This half of a cat ball's hard shell carries the front bearing, the cap and a ring that must glow from lamps inside. In mm from the ball's centre, z forward: the rear shell's tongue, radius 19.45, enters 2.5 deep at z = 0. A 14 mm journal with its shoulder and washer at z = 13.85 turns inside. The cap is 21 across, with a bead at z = 17.2 and a skirt of inner radius 8.2 standing at z = 16.6. Its strap, a loop 1.5 thick and 11.3 wide with a 2.9 gap, slopes in at 42 degrees, lies on the inner wall and must hold 60 N. The core sweeps a radius of 17.2. A rubber cover ends at radius 14.75 on the 43 mm ball, and claws must not lift it. A fingernail has to open the cap; 300,000 a year.

Lamps shine from within, so the ABS is milky, and the visible ring is thinned from inside to 1.5 mm to glow.

A collar with a 14.2 mm bore runs on the journal and also backs the cap's skirt, so the bead stays in its 0.2 mm groove. The strap passes a window 11.6 mm wide with a rounded roof and hooks over a 2.6 mm peg. A 60 N pull puts about 45 N across the peg, 1.2 mm from the wall at its outer edge and 2.7 mm from the floor above it. That is 31 to 70 MPa, so the peg may break and is the point to test first.

The cover's lip gets a groove that runs 0.75 mm in under the ring's rim, out of a claw's reach. It is an undercut, so the injection mould needs two sliding jaws, and their marks stay hidden under the cover. A scooped notch beside the cap lets a nail in. The rim has a plain rebate for cementing.

The model, in build123d:

```python
"""Front shell."""

import math
from build123d import *

DRAFT = 0.6  # degrees, on the rim's rebate
SLOPE = math.tan(math.radians(DRAFT))
FIT = 0.1  # play a side where mouldings run or slide
END_FLOAT = 0.2  # of the core in the shell, each way
ROOT = 0.3  # radius of the inside corners that carry load
BALL_R = 43 / 2
RING_R = 29.5 / 2
CAP_R = 21 / 2
NOTCH_R, NOTCH_OUT, NOTCH_ANGLE = 6, 25.8, 23  # the nail notch: a ball scoop, so far from the centre and off the axis
NOTCH_BLEND, SEAM_BLEND = 0.8, 0.15  # round the notch; on the ring's two edges
SHELL_R, ROOM_R = 20.5, 19.2  # hard shell, outside and inside
LIP_FLOOR_R, LIP_LEDGE_Z, LIP_BLEND = 20.1, 12.6, 0.1  # groove for the skin's lip
TUCK_R, TUCK_Z = 14, 14.7  # the lip runs on under the ring's rim, where no claw gets beneath it
LAP_R = 19.45
LAP_H = 2.5
LAP_GAP = 0.03
GLOW_R, GLOW_BAND = 20, (11.6, 12.9)  # the ring is thinned from inside, so that it glows
WELL_Z, WELL_FLOOR = 16.6, 1.1  # well under the cap
COLLAR_R = 8.2
COLLAR_TOP = 17.7
CAP_GROOVE = 0.2
CAP_BEAD_Z = 17.2
TETHER_T = 1.5
TETHER_LEG = 4.2
TETHER_SLOPE = 42  # degrees; so it runs down from the skirt to touch the wall
HOOK_R, HOOK_D, TETHER_PLAY = 12, 2.6, 0.15  # the peg, and the play beside it and in the window
SHOULDER_Z = 13.6
JOURNAL_R = 7
WASHER_T = 0.25


def polar(r, angle):
    return (r * math.cos(math.radians(angle)), r * math.sin(math.radians(angle)))


def on_ball(ball_r, r):
    """The point (r, z) of a sphere's front half that lies r from the axis."""
    return (r, math.sqrt(ball_r**2 - r**2))


def at_height(ball_r, z):
    """The point (r, z) of a sphere that lies z before its centre."""
    return on_ball(ball_r, z)[::-1]


COLLAR_Z = SHOULDER_Z + WASHER_T + END_FLOAT
TETHER_R, EYE_R = ROOM_R - TETHER_T, HOOK_D / 2 + TETHER_PLAY  # the tether's belly, and half the gap between its legs
FOOT = (Align.CENTER, Align.CENTER, Align.MIN)


def lip_line():
    """Where skin and front shell meet behind the ring: down the ring's rim, in under it, along the groove's floor and out over its ledge."""
    return [on_ball(BALL_R, RING_R), (RING_R, TUCK_Z), (TUCK_R, TUCK_Z), on_ball(LIP_FLOOR_R, TUCK_R), at_height(LIP_FLOOR_R, LIP_LEDGE_Z), at_height(SHELL_R, LIP_LEDGE_Z)]


def bead(r, z, height, half=0.5):
    """A snap bead on a round wall, with a ramp on each side, from below upward."""
    return [(r, z - half), (r + height, z), (r, z + half)]


def corners(section, *points):
    """The corners of a section nearest to the given points."""
    return [section.vertices().sort_by_distance((*point, 0))[0] for point in points]


def tether_face(depth, r):
    """A face of the tether, `depth` under its back: the point of its straight run at radius r, and the point where it turns on to its sphere."""
    bend = polar(ROOM_R - depth, 90 - TETHER_SLOPE)
    return (r, bend[1] + (bend[0] - r) * math.tan(math.radians(TETHER_SLOPE))), bend


lip, edge = lip_line(), on_ball(BALL_R, CAP_R)
bore, under, lap = JOURNAL_R + FIT, WELL_Z - WELL_FLOOR, LAP_R + LAP_GAP
glow = [on_ball(GLOW_R, r) for r in GLOW_BAND]
roof, rim = on_ball(ROOM_R, GLOW_BAND[1] + 0.05), at_height(ROOM_R, LAP_H + FIT)
with BuildPart() as shell:
    with BuildSketch(Plane.XZ) as section:
        with BuildLine():
            RadiusArc(lip[-1], (SHELL_R, 0), SHELL_R)
            Polyline(*lip)
            RadiusArc(edge, lip[0], BALL_R)  # the light ring
            Polyline(edge, *bead(CAP_R, CAP_BEAD_Z, CAP_GROOVE)[::-1], (CAP_R - 0.2, WELL_Z), (COLLAR_R + ROOT, WELL_Z), (COLLAR_R, WELL_Z + ROOT),
                     (COLLAR_R, COLLAR_TOP), (bore, COLLAR_TOP), (bore + 0.04, COLLAR_Z + 0.3), (bore + 0.3, COLLAR_Z), (COLLAR_R, COLLAR_Z), (COLLAR_R, under),
                     (GLOW_BAND[0] - 0.05, under), *glow, roof)
            RadiusArc(roof, rim, ROOM_R)
            Polyline(rim, (lap - LAP_H * SLOPE, LAP_H + FIT), (lap, ROOT), (lap + ROOT, 0), (SHELL_R, 0))
        make_face()
        fillet(corners(section, (COLLAR_R, under), (COLLAR_R, COLLAR_TOP), *glow), ROOT)
        fillet(corners(section, *lip[1:]), LIP_BLEND)
        fillet(corners(section, lip[0], edge), SEAM_BLEND)
    revolve(axis=Axis.Z)
    notch = Plane.YZ.rotated((0, NOTCH_ANGLE, 0))
    with BuildSketch(notch) as scoop:  # the nail notch, with a blend that runs out just over the ring
        with Locations((0, NOTCH_OUT)):
            Rectangle(NOTCH_R, NOTCH_R, align=(Align.MIN, Align.MAX))
        Circle(BALL_R + 0.01, mode=Mode.SUBTRACT)
        with Locations((0, NOTCH_OUT)):
            Circle(NOTCH_R)
        Rectangle(BALL_R, NOTCH_OUT, align=Align.MIN, mode=Mode.INTERSECT)
        fillet(corners(scoop, on_ball(BALL_R, NOTCH_R / 2)), NOTCH_BLEND)
    revolve(axis=Axis(notch.origin, notch.y_dir), mode=Mode.SUBTRACT)
    with BuildPart(mode=Mode.SUBTRACT):  # the tether's window, with a rounded roof that it slides on
        eave, foot = tether_face(-FIT / 2, CAP_R + CAP_GROOVE)
        with BuildSketch(Plane.XZ) as window:
            Polygon((COLLAR_R, foot[1]), foot, eave, (eave[0], CAP_BEAD_Z), (COLLAR_R, CAP_BEAD_Z), align=None)
            fillet(corners(window, eave), 1)
        revolve(axis=Axis.Z)
        Box(BALL_R, 2 * (EYE_R + TETHER_LEG + TETHER_PLAY), BALL_R, align=(Align.MAX, Align.CENTER, Align.MIN), mode=Mode.INTERSECT)
    with BuildPart() as peg:  # it ends flush with the tether's belly, with a rounded edge
        with Locations((-HOOK_R, 0, 0)):
            Cylinder(HOOK_D / 2, BALL_R, align=FOOT)
        Sphere(GLOW_R + FIT, mode=Mode.INTERSECT)
        Sphere(TETHER_R, mode=Mode.SUBTRACT)
        fillet(peg.faces().filter_by(GeomType.SPHERE).sort_by(Axis.Z)[0].edges(), 0.2)

result = shell.part
```
